- Task: share out clean nitrogen at 1.4 bar from one supply tube to three branches: two flow controllers and a vent line.
- All four tubes are 6.35 mm outside and 4.6 mm inside, and are welded on. Their axes lie in one plane, 12.7 mm in front of a flat steel panel, which can carry the part.
- Datum: the first branch's axis, at the height of the supply's axis.
- The branches rise at 0, 130 and 200 mm to the right, and their lower ends are 9.7 mm above the datum.
- The supply comes level from the left and ends 22 mm left of the datum.
- Flow: up to 12 standard litres a minute.
- The gas feeds a vacuum process, so the inside must be clean and free of particles.
- Twenty a year.

Two welded tees and an elbow would do, but they add welds and would still need clamps. One drilled bar gives the branches their spacing and its own mounting face. I saw 240 mm of 316L square bar, 25.4 mm wide: half of that is 12.7 mm, so the bar lies on the panel with its bore in the tubes' plane.

The main bore is 4.6 mm and 230 mm deep, fifty times its diameter, which calls for gun-drilling. It is blind, so the far end needs no plug. At 12 litres a minute and 2.4 bar absolute, the gas moves at only about 5 m/s.

Branch holes of 4.2 mm drop from the top to the main axis. Each tube has a socket of 6.4 mm, 3 mm deep, which locates it for welding. Two M4 threads in the back, only 5 mm deep, stay 5 mm clear of the bore. The bar is electropolished before welding.

The model, in FreeCAD:

```python
"""Manifold. The origin lies on the main bore's axis, 40 mm to the right of the brief's datum."""

import FreeCAD as App
import Part
from FreeCAD import Vector

RIGHT, BACK, UP = Vector(1, 0, 0), Vector(0, 1, 0), Vector(0, 0, 1)
FRONT = -BACK
DOWN = -UP

GAS_BORE = 4.6
GAS_SOCKET = (6.4, 3)
LINE_VALVES = (-248, -40, 90, 160)  # x; the first has no branch here, the others are the two flow controllers and the vent
MANIFOLD, MANIFOLD_X, MANIFOLD_BORE, MANIFOLD_OUTLET = 25.4, (-65, 175), (GAS_BORE, 230), 4.2
MANIFOLD_SCREWS = [Vector(x, MANIFOLD / 2, 0) for x in (-20, 125)]


def bore(shape, d, depth, points, way):
    return shape.cut([Part.makeCylinder(d / 2, depth, point, way) for point in points])


outlets = [Vector(x, 0, MANIFOLD / 2) for x in LINE_VALVES[1:]]
manifold = Part.makeBox(
    MANIFOLD_X[1] - MANIFOLD_X[0], MANIFOLD, MANIFOLD,
    Vector(MANIFOLD_X[0], -MANIFOLD / 2, -MANIFOLD / 2),
)
for d, depth in (MANIFOLD_BORE, GAS_SOCKET):
    manifold = bore(manifold, d, depth, [Vector(MANIFOLD_X[0], 0, 0)], RIGHT)
for d, depth in ((MANIFOLD_OUTLET, MANIFOLD / 2), GAS_SOCKET):
    manifold = bore(manifold, d, depth, outlets, DOWN)
manifold = bore(manifold, 4, 5, MANIFOLD_SCREWS, FRONT)

result = manifold.removeSplitter()
Part.show(result)
```
